A pluggable module is held by two spring tabs of its cage, one per flank. This part frees them when a grip at the front is pulled. In mm, x runs rearwards from the nose shoulder, z up from the grip's lowest edge.

1. Channels in both flanks: z 4.4–9.8, floor y 8.65, sinking to 7.9 between x 10.5 and 12.6; outer limit y 9.17.
2. Grooves in the channels, x 13.4–18.6, z 3.4–10.4, out to y 8.5, guide and stop it.
3. Cage tabs end at x 18.6 and press 3 N each; lift them past y 8.83. A notch behind, z 5.9–8.3, runs to x 20.9.
4. Springs Ø1.7, axis y ±7.05, z 7.35, rear end x 3.5; 5.4 N each when pulled. Slots lead to them from the channels: x 1.2–4.2, z 6.4–8.3, in to y 6.1.
5. Stroke 1.9; pull 30 N.
6. A moulded grip encloses x -19 to -13, down to z 0, round a nose 14.3 wide, underside z 2.45.
7. 200,000 a year.

The channels leave about 0.5 mm between floor and flank, which calls for sheet: 0.4 mm half-hard stainless 304, from a progressive die. A 4 mm wide bridge under the nose joins both arms, so they move together.

Each arm dips 0.75 mm to let the cage tab spring in. Behind the dip it narrows to a 2.2 mm tail that fits the notch. The tail's 33° ramp lifts the tab as the slider moves forward; its hump reaches y 9.13, 0.3 mm past the edge to be cleared.

Ears above and below the arm run in the grooves. They keep the arms from springing out, and meet the groove ends after 1.9 mm.

A finger bent in from a window in each arm presses the spring. At its root 5.4 N x 1.9 mm on a section of 1.3 x 0.4 mm gives about 300 MPa, against 470 MPa yield. Slots beside the root keep the bend from tearing.

Three 1.5 mm holes at the front let the grip's plastic key through.

The part in CadQuery (millimetres):

```python
"""Release slider."""

from math import copysign, radians, tan
import cadquery as cq

STOP_X = 48.2
SHOULDER_X = STOP_X - 29.6  # the cage's tabs bear here; shoulder, dip and tail stand where SFF-8661 puts them
PLAY = 0.1
SHEET = 0.4
BEND_R = 0.4
ARM_Y, ARM_Z, ARM_H, TAIL_H, TAIL_X = 8.95, 7.1, 5.2, 2.2, 20.5
RAMP, RAMP_RISE = 33, 0.8  # the tail's slope in degrees, and how far it lifts the cage's tab
DIP, DIP_X0, DIP_X1 = 0.75, 12.4, 14.5
LEG_X0, LEG_X1, LEG_Y, BRIDGE_Z, ANCHOR_D = -18.1, -14.1, 8.4, 0.95, 1.5  # inside the grip
ANCHOR_X = (LEG_X0 + LEG_X1) / 2
ARM_LINE = [(LEG_X0, LEG_Y), (-13.7, LEG_Y), (-12.8, ARM_Y), (DIP_X0, ARM_Y), (DIP_X1, ARM_Y - DIP),
            (SHOULDER_X, ARM_Y - DIP), (SHOULDER_X + RAMP_RISE / tan(radians(RAMP)), ARM_Y - DIP + RAMP_RISE),
            (TAIL_X, ARM_Y - 0.2)]  # middle of the sheet
END_GAP, CORNER_R = 0.3, 0.2
ARM_END_X = SHOULDER_X - END_GAP
NOTCH_X = TAIL_X + END_GAP + PLAY
EAR_X, EAR_Z0, EAR_Z1 = 15.3, 3.5, 10.3  # ears in grooves of both shells hold the arms in and end the stroke
WINDOW_X0, WINDOW_X1, RELIEF = 2.7, 6.5, 0.5
FINGER_X, FINGER_H, FINGER_TIP_Y = 3.5, 1.3, 6.35
SPRING_Z = 7.35
TAB_W = 19.0
BAR_X = -19.0


def strip(workplane, line):
    """The edge view of sheet that is bent along a line."""
    points = [cq.Vector(*p) for p in line]
    normals = [cq.Vector(a.y - b.y, b.x - a.x, 0).normalized() for a, b in zip(points, points[1:])]
    bends = []
    for p, n0, n1 in zip(points[1:], normals, normals[1:]):
        r = copysign(BEND_R + SHEET / 2, n0.cross(n1).z)  # positive for a bend to the left
        centre = p + (n0 + n1) * (r / (1 + n0.dot(n1)))
        bends.append((centre, r, (n0, (n0 + n1).normalized(), n1)))

    half = SHEET / 2
    start, end = normals[0] * half, normals[-1] * half
    first = points[0] + start
    w = workplane.moveTo(first.x, first.y)
    for centre, r, directions in bends:
        a, b, c = [centre + n * (half - r) for n in directions]
        w = w.lineTo(a.x, a.y).threePointArc(b, c)
    for p in (points[-1] + end, points[-1] - end):
        w = w.lineTo(p.x, p.y)
    for centre, r, directions in reversed(bends):
        a, b, c = [centre + n * (-half - r) for n in reversed(directions)]
        w = w.lineTo(a.x, a.y).threePointArc(b, c)
    last = points[0] - start
    return w.lineTo(last.x, last.y).close()


root, finger, bridge = FINGER_X - BEND_R, FINGER_X + SHEET / 2, BRIDGE_Z + SHEET / 2

arm = strip(cq.Workplane("XY", origin=(0, 0, ARM_Z)), ARM_LINE).extrude(ARM_H, both=True)
lower, upper = ([(BAR_X, ARM_Z + s * ARM_H / 2), (EAR_X, ARM_Z + s * ARM_H / 2), (EAR_X, ear), (ARM_END_X, ear),
                 (ARM_END_X, ARM_Z + s * TAIL_H / 2), (NOTCH_X, ARM_Z + s * TAIL_H / 2)] for s, ear in ((-1, EAR_Z0), (1, EAR_Z1)))
outline = (
    cq.Workplane("XZ")
    .polyline(lower + upper[::-1])
    .close()
    .extrude(TAB_W, both=True)
    .edges("|Y")
    .fillet(CORNER_R)
)
arm = arm.intersect(outline)

window = (
    cq.Workplane("XZ")
    .center((root + WINDOW_X1) / 2, SPRING_Z)
    .rect(WINDOW_X1 - root, FINGER_H + 2 * RELIEF)
    .extrude(-TAB_W)
    .edges("|Y")
    .edges(">X")
    .fillet(0.5)
)
reliefs = (
    cq.Workplane("XZ")
    .pushPoints([(root, SPRING_Z + s * (FINGER_H + RELIEF) / 2) for s in (1, -1)])
    .slot2D(2 * (root - WINDOW_X0), RELIEF)
    .extrude(-TAB_W)
)
arm = arm.cut(window.union(reliefs))

spring = strip(
    cq.Workplane("XY", origin=(0, 0, SPRING_Z)), [(WINDOW_X0, ARM_Y), (finger, ARM_Y), (finger, FINGER_TIP_Y)]
).extrude(FINGER_H / 2, both=True)
leg = strip(
    cq.Workplane("YZ", origin=(ANCHOR_X, 0, 0)), [(0, bridge), (LEG_Y, bridge), (LEG_Y, ARM_Z)]
).extrude((LEG_X1 - LEG_X0) / 2, both=True)
slider = arm.union(spring).union(leg).mirror("XZ", union=True)

for plane in ("XY", "XZ"):  # the grip's plastic keys through these holes
    slider = slider.cut(
        cq.Workplane(plane, origin=(ANCHOR_X, 0, ARM_Z)).circle(ANCHOR_D / 2).extrude(TAB_W / 2, both=True)
    )

result = slider
```
